- Foot between a wire clip and the stretch cloth on the back of a finger, in a therapy glove driven by air bellows.
- Datum: the underside, z = 0, which sinks 0.3 mm into the cloth's nap.
- Clip: 1.2 mm wire. Two parallel rails, 10.1 mm apart between centres, lie from z = 0 to 1.2. At both ends they bend up, radius 1.8 mm, into eyes 12 mm apart whose centres are at z = 10.5.
- Room: 14.8 mm between the bellows on either side, and 5.8 mm up to the tube between the eyes.
- The bellows can push unequally on the eyes, up to 19 N along the finger.
- No needle can reach the cloth here once the chain is on.
- It lies over a finger and should not feel hard.
- 100,000 a year; each glove has five.

Since nothing can be sewn here, the whole underside is a bonding face. TPU is soft over a finger and takes polyurethane adhesive. The pad is injection moulded, parting at the sole, so its two wire grooves need no slides.

The grooves are 1.2 mm wide and deep, open downward and round at the top. The pad drops over the rails, and the adhesive that bonds the sole also sets round the wire. The wire starts to bend up 1.8 mm from each eye, and in the pad's last 1 mm it climbs about 0.4 mm above the grooves' roof, which would hold the ends off the cloth. So both grooves are opened through the pad's top over the last 1 mm at each end. They are 1.4 mm wide there, as the wire also leans inward by about 0.1 mm; this needs no slides either.

The sole is 10.4 × 13.4 mm. It stops 0.8 mm short of each eye, clear of the bellows. Less grooves and corners, about 112 mm² is left, so 19 N gives 0.17 MPa in shear. The push acts 10.5 mm up, and tipping adds about 1 MPa of peel at the ends; that bond needs a test on the real cloth. At 2.2 mm thick, 1 mm of pad covers the straight part of the wire. The upper edges are rounded to 0.5 mm.

The model, in CadQuery:

```python
"""Short pad."""

import cadquery as cq

NECK_D = 9
SPANS = {"Short": 12, "Medium": 16, "Long": 21}     # between the two eyes of a clip
WIRE_D = 1.2
WIRE_BEND = 1.8
BEND_W = 1.4                     # a groove's width where the wire bends up, and leans inward a little
RAIL_Y = (NECK_D + WIRE_D - 0.1) / 2                # also an eye's radius, so that closing it bends only the legs
PAD_W = 13.4
PAD_T = 2.2
PAD_R = 1.5
PAD_SHORT = 0.8


def pad_grooves(span):
    """For the rails of a clip; open through the pad's top where the wire bends up to the eyes"""
    rails = (
        cq.Workplane("YZ")
        .pushPoints([(-RAIL_Y, 0), (RAIL_Y, 0)])
        .slot2D(2 * WIRE_D, WIRE_D, 90)
        .extrude(SPANS["Long"])
    )
    bends = (
        cq.Workplane("XY")
        .pushPoints([(x, y) for x in (0, span) for y in (-RAIL_Y, RAIL_Y)])
        .box(2 * WIRE_BEND, BEND_W, 3 * PAD_T)
    )
    return rails.union(bends)


def pad(span, thick, room):
    """Its whole sole is bonded into the knit with PU adhesive, which also pots the clip's rails; no needle has to pass under a chain."""
    plan = cq.Sketch().rect(span - 2 * PAD_SHORT, PAD_W).vertices().fillet(PAD_R)
    return (
        cq.Workplane("XY", origin=(span / 2, 0, 0))
        .placeSketch(plan)
        .extrude(thick, taper=3)
        .faces(">Z")
        .edges()
        .fillet(0.5)
        .cut(room)
    )


size = "Short"

result = pad(SPANS[size], PAD_T, pad_grooves(SPANS[size]))
```
